The hub joins a trowel rotor's four blade arms to its shaft.

Datum: shaft axis, at the height of the arms' axes.

- Shaft: 30 mm, seat from -9.5 to a shoulder at +67 mm. Key 8 wide and 63 long, standing 3 mm out. A cap 36 mm across and 7 thick draws the hub up from below.
- Arms: four at 90 degrees, turning in greased bushes 24 mm outside and 30 long. They start at radius 24, with a groove at radius 29.5 for an M6 retaining screw.
- Grease: each bush has a hole at radius 50, level with the arm's axis and on its anticlockwise side as seen from above. An M6 grease nipple feeds it through the hub.
- Levers on the arms begin at radius 63.5.
- A sleeve of 45 mm bore slides on the hub between +21 and +67 mm.
- Two 5 mm pins at radius 33, midway between arms, slide down into it to -7 mm.
- Torque: 94 N m, 180 at peak. Tip load: 1.45 kN upward at radius 335.
- Slurry; 400 a year.

Four bosses and a tall neck in one piece would waste much of a billet, so I cast it in sand. Ductile iron stands the knocks a trowel gets. The pattern parts at the arms' height, with 2 degrees of draft each way, and the bores are machined.

The body is 34 mm high with bosses 38 mm wide, which leaves 5 mm of iron over and under each 24 mm bush. The tip load gives 1450 x 295 = 428 N m where a boss leaves the body, or about 70 MPa. The bosses end at radius 63, 0.5 mm short of the levers.

The neck does two jobs. Turned to 44.9 mm it guides the sleeve, and it lengthens the shaft's seat to 76.5 mm, so the long key fits. At 180 N m the key bears 12 000 / (55 x 3) = 73 MPa. The keyway lies between two arms, away from their bores, and the pin holes are square to it.

CAD program (CadQuery, mm):

```python
"""Hub. Four-arm spider; its neck carries the seat and key on up the shaft"""

from math import cos, radians, sin
import cadquery as cq

ARM_D = 20
HUB_R, HUB_H, HUB_BODY_R, HUB_BOSS_W, HUB_BORE, HUB_DRAFT = 63, 34, 40, 38, 30, 2
NECK_D, NECK_L, NECK_PLAY, NIPPLE_R = 45, 50, 0.1, 50  # the neck lengthens the hub's seat and guides the sleeve
ARM_BUSH_D = 24
ARM_BUSH_L = 30
ARM_START = 24
GROOVE_R = 29.5
CAP_D = 36
CAP_T = 7
KEY_W = 8
KEY_DEPTH = 3.3
DRIVE_PIN_D = 5
DRIVE_PIN_R = 33
DRIVE_PIN_PLAY = 0.5
SIGNS = (-1, 1)


def turned(outline):
    """Revolves an outline of (diameter, z) about z."""
    return cq.Workplane("XZ").polyline([(d / 2, z) for d, z in outline]).close().revolve(360, (0, 0), (0, 1))


def hub_casting(stock):
    """The spider as cast, parted at the arms' height, with stock on its machined faces."""
    length = 2 * (HUB_R + max(stock, 2))
    inner = HUB_BODY_R + 1
    plan = (
        cq.Sketch()
        .circle(HUB_BODY_R)
        .rect(length, HUB_BOSS_W)
        .rect(HUB_BOSS_W, length)
        .clean()
        .vertices(cq.selectors.BoxSelector((-inner, -inner, -1), (inner, inner, 1)))
        .fillet(8)
        .reset()
    )
    return cq.Workplane("XY").placeSketch(plan).extrude(HUB_H / 2 + stock, both=True, taper=HUB_DRAFT)


HUB_KEY_TURN, ARM_POCKET_D, ARM_POCKET_R, NECK_TOP = 45, ARM_D + 0.5, ARM_START - 1, HUB_H / 2 + NECK_L
NECK = [(NECK_D - 1.2, NECK_TOP), (NECK_D - NECK_PLAY, NECK_TOP - 1.5), (NECK_D - NECK_PLAY, HUB_H / 2 + 1), (NECK_D + 2, HUB_H / 2)]
HUB_MOUTH = [(HUB_BORE + 1, NECK_TOP), (HUB_BORE, NECK_TOP - 0.5)]
NIPPLE_TAP = (HUB_BOSS_W - ARM_BUSH_D) / 2 + 0.5
DRIVE_PINS = [(s * DRIVE_PIN_R * sin(radians(HUB_KEY_TURN)), -s * DRIVE_PIN_R * cos(radians(HUB_KEY_TURN))) for s in SIGNS]  # between the arms, square to the key

top, seat = HUB_H / 2, HUB_R - ARM_BUSH_L
arm_bore = turned(
    [(0, ARM_POCKET_R), (ARM_POCKET_D, ARM_POCKET_R), (ARM_POCKET_D, seat), (ARM_BUSH_D, seat), (ARM_BUSH_D, HUB_R - 0.5), (ARM_BUSH_D + 1, HUB_R), (0, HUB_R)]
).rotate((0, 0, 0), (0, 1, 0), 90)
shaft_bore = turned([(0, -top), (CAP_D + 1, -top), (CAP_D + 1, CAP_T - top), (HUB_BORE, CAP_T - top), *HUB_MOUTH[::-1], (0, NECK_TOP)])
keyway = (
    cq.Workplane("XY")
    .box(HUB_BORE / 2 + KEY_DEPTH, KEY_W, 2 * NECK_TOP, centered=(False, True, True))
    .rotate((0, 0, 0), (0, 0, 1), HUB_KEY_TURN)
)
grooves = cq.Workplane("XY").polarArray(GROOVE_R, 0, 360, 4).circle(3).extrude(top)
nipple = cq.Workplane("XZ", origin=(NIPPLE_R, HUB_BOSS_W / 2, 0)).circle(6 / 2).extrude(NIPPLE_TAP)
drive_pins = (
    cq.Workplane("XY", origin=(0, 0, -top))
    .pushPoints(DRIVE_PINS)
    .circle((DRIVE_PIN_D + DRIVE_PIN_PLAY) / 2)
    .extrude(HUB_H)
)

hub = (
    hub_casting(0)
    .intersect(cq.Workplane("XY").box(2 * HUB_R, 2 * HUB_R, HUB_H))
    .union(turned([(0, NECK_TOP), *NECK, (0, top)]))
    .cut(shaft_bore)
    .cut(keyway)
)
for turn in (0, 90, 180, 270):
    hub = hub.cut(arm_bore.rotate((0, 0, 0), (0, 0, 1), turn))
hub = hub.cut(grooves)
for turn in (0, 90, 180, 270):
    hub = hub.cut(nipple.rotate((0, 0, 0), (0, 0, 1), turn))

result = hub.cut(drive_pins)
```
